Design the pad that a cam pushes against when a treadmill's platform is set to firm. There are two per machine, one left and one right, and one part should serve both: 60,000 a year.

- It sits under a 22 mm MDF platform with two 3 mm pilot holes, 40 mm apart front to rear. The datum is the middle between them. Two 4.2 x 19 mm pan head tapping screws hold it, with heads 8 mm across and 3.5 mm high.
- The cam turns about an axis 71 mm below the platform, square to the line of the holes and straight under the datum. It reaches out 58 mm, with a nose of 12 mm radius, and must pass freely when the deck is empty.
- Across the machine the cam covers from 5 mm inward to 17 mm outward of the datum.
- It comes to rest 6.4 mm to one side of the datum along the line of the holes.
- Load: 1.5 kN per footfall there.

The height follows from the cam: 71 - 58 leaves 13 mm, and the stop takes 12.5 mm so that the cam passes with 0.5 mm to spare.

It is a shallow box, 26 x 68 mm, moulded in nylon for its toughness and low wear under the nose. A solid block would sink and shrink unevenly, so the walls are 3 mm and ribs carry the load. Cross ribs stand 6.4 mm either side of the middle, exactly where the nose comes to rest, and two long ribs cross them 3.6 mm from the centre line. The cam covers 18 mm of the stop's width, but the stop's edge is rounded by 4 mm, so the nose bears on 13.8 mm. If one cross rib took everything, it would see 1,500 / (13.8 x 2.4) = 45 MPa, more than the 40 MPa or so at which moist nylon yields. The long ribs share it: the 3 mm top spreads the load 3 mm to either side of the nose's line, where they add 2 x 3.6 x 2.4 = 17 mm2 to the cross rib's 33 mm2, and the stress falls to 1,500 / 50 = 30 MPa.

Because the ribs are symmetrical, the stop fits left or right and either way round. The screw heads sink into 9 mm wells at the ends, out of the cam's way.

The model, in FreeCAD:

```python
"""Cam stop, drawn upside down: z = 0 is the platform's underside and z points down to the cam. x runs across the machine, y along the line of the holes."""

from math import radians, sin, tan

import FreeCAD as App
import Part
from FreeCAD import Vector

SIDES = (1, -1)
WALL = 3  # every moulded shell
CLEAR = 4.6
PIVOT = (1580, 180)
CAM_R = 58
FIRM, CAM_NOSE = 188, 12  # the cams stop past centre, so that the runner's weight holds them there; the radius of their noses
PLATFORM_T = 22
RUNNING_FACE = (550, 1)
ROLLER = (60, 3)
ROLLER_Z = 244
PLATFORM_TOP = ROLLER_Z + ROLLER[0] / 2 - RUNNING_FACE[1]
PLATFORM_LOW = PLATFORM_TOP - PLATFORM_T


def prism(points, way):
    """The closed outline through points, extruded along way."""
    return Part.Face(Part.makePolygon(points + points[:1])).extrude(way)


def tub(width, length, r, top, t=0, draft=1.5, edge=0):
    """A drafted solid from its rim to its top. With t: what lies t inside it, open at the rim."""
    past = 1 if t > 0 else 0
    low, high = -past, top - t
    x, y = width / 2 - r, length / 2 - r  # the axes of the corners
    r_low = r - t
    r_high = r_low - (high - low) * tan(radians(draft))

    section = [(-x - r_low, low), (x + r_low, low), (x + r_high, high), (-x - r_high, high)]
    solid = prism([Vector(a, -y, z) for a, z in section], Vector(0, 2 * y, 0))
    section = [(-y - r_low, low), (y + r_low, low), (y + r_high, high), (-y - r_high, high)]
    parts = [prism([Vector(-x, a, z) for a, z in section], Vector(2 * x, 0, 0))]
    for sx, sy, angle in ((1, 1, 0), (-1, 1, 90), (-1, -1, 180), (1, -1, 270)):
        corner = Part.makeCone(r_low, r_high, high - low, Vector(0, 0, low), Vector(0, 0, 1), 90)
        corner = corner.rotated(Vector(0, 0, 0), Vector(0, 0, 1), angle)
        parts.append(corner.translated(Vector(sx * x, sy * y, 0)))
    solid = solid.multiFuse(parts).removeSplitter()

    if edge > t:
        rim = [e for e in solid.Edges if all(abs(v.Z - high) < 1e-5 for v in e.Vertexes)]
        solid = solid.makeFillet(edge - t, rim)
    return solid


def well(x, y, seat, t=0, depth=70, d=11):
    """The recess in which a screw's head lies on seat. With t: that much larger."""
    return Part.makeCone(d / 2 + t, d / 2 + t + depth * tan(radians(1)), depth, Vector(x, y, seat - t))


STOP_PITCH = 40
STOP_RIBS = 3.6, (CAM_R - CAM_NOSE) * sin(radians(FIRM - 180))  # x and y from the stop's middle; y is where the cam comes to rest
STOP_H = PLATFORM_LOW - PIVOT[1] - CAM_R - 0.5  # the cams turn freely under an empty platform


def cam_stop_body(t=0):
    body = tub(26, STOP_PITCH + 28, 6, STOP_H, t, edge=4)
    for s in SIDES:
        body = body.cut(well(0, s * STOP_PITCH / 2, WALL, t, d=9))
    return body


x, y = STOP_RIBS
rib = [(1.2, 0), (1.4, STOP_H - 1), (-1.4, STOP_H - 1), (-1.2, 0)]
across = prism([Vector(-12, a, z) for a, z in rib], Vector(24, 0, 0))
along = prism([Vector(a, -STOP_PITCH / 2, z) for a, z in rib], Vector(0, STOP_PITCH, 0))

stop = cam_stop_body().cut(cam_stop_body(WALL))
rib_limit = cam_stop_body(1)
for s in SIDES:  # the ribs that carry the cam, whichever way round the stop is fitted
    stop = stop.fuse(across.translated(Vector(0, s * y, 0)).common(rib_limit))
    stop = stop.fuse(along.translated(Vector(s * x, 0, 0)).common(rib_limit))

for s in SIDES:
    stop = stop.cut(Part.makeCylinder(CLEAR / 2, 10, Vector(0, s * STOP_PITCH / 2, -5)))

result = stop.removeSplitter()
Part.show(result)
```
